We need the leg for a folding tripod stand, three to a stand and so 150,000 a year. Measure from the hinge at its upper end.

The hinge is a 6 mm rivet through a fork 28.6 mm wide at that level. Above the rivet, no part of the leg may sweep more than 20 mm from the hinge's centre. A brace is held by a 5 mm rivet 192 mm down, parallel to the first, with saddles on both sides shaped for a 28 mm tube. A rubber foot with a 27 mm bore stretches over the lower end, 382 mm down.

The leg swings out to 43 degrees from vertical. For a moment one foot may carry the whole 87 N, and its contact is then 119 mm further out than the brace rivet. Keep each leg under 180 g. Floors may be wet.

Fork, saddles and foot all suit a 28 mm round tube, so what remains is the wall, the steel and the upper end.

The worst bending is at the brace rivet: 87 N x 119 mm = 10.4 N m. A 0.6 mm wall has a section modulus of 346 mm³, which gives 30 MPa, far below the yield of S235. The rivet holes lie at the sides, on the neutral axis, and hardly weaken it. The leg weighs about 160 g. A 1 mm wall would come to 260 g, well over the limit.

I leave 12 mm of tube above the hinge. Its corner then sweeps sqrt(12² + 14²) = 18.4 mm, inside the 20 allowed. Total length is 394 mm.

It is welded tube, sawn square, drilled through both walls in a jig and powder coated against the wet. The holes are 6.3 and 5.3 mm, so the rivets turn freely.

CAD program (CadQuery, mm):

```python
"""Leg."""

import cadquery as cq

TUBE_D = 28
LEG_LENGTH = 394
LEG_WALL = 0.6
LEG_TAIL = 12
KNEE = 192
HINGE_RIVET = 6
KNEE_RIVET = 5
RIVET_PLAY = 0.3
HINGE_HOLE = HINGE_RIVET + RIVET_PLAY
BRACE_HOLE = KNEE_RIVET + RIVET_PLAY
LEG_HOLES = [(0, HINGE_HOLE), (-KNEE, BRACE_HOLE)]


leg = (
    cq.Workplane("XY", origin=(0, 0, LEG_TAIL - LEG_LENGTH))
    .circle(TUBE_D / 2)
    .circle(TUBE_D / 2 - LEG_WALL)
    .extrude(LEG_LENGTH)
)
for z, d in LEG_HOLES:
    leg = leg.cut(
        cq.Workplane("XZ", origin=(0, 0, z)).circle(d / 2).extrude(TUBE_D, both=True)
    )

result = leg
```
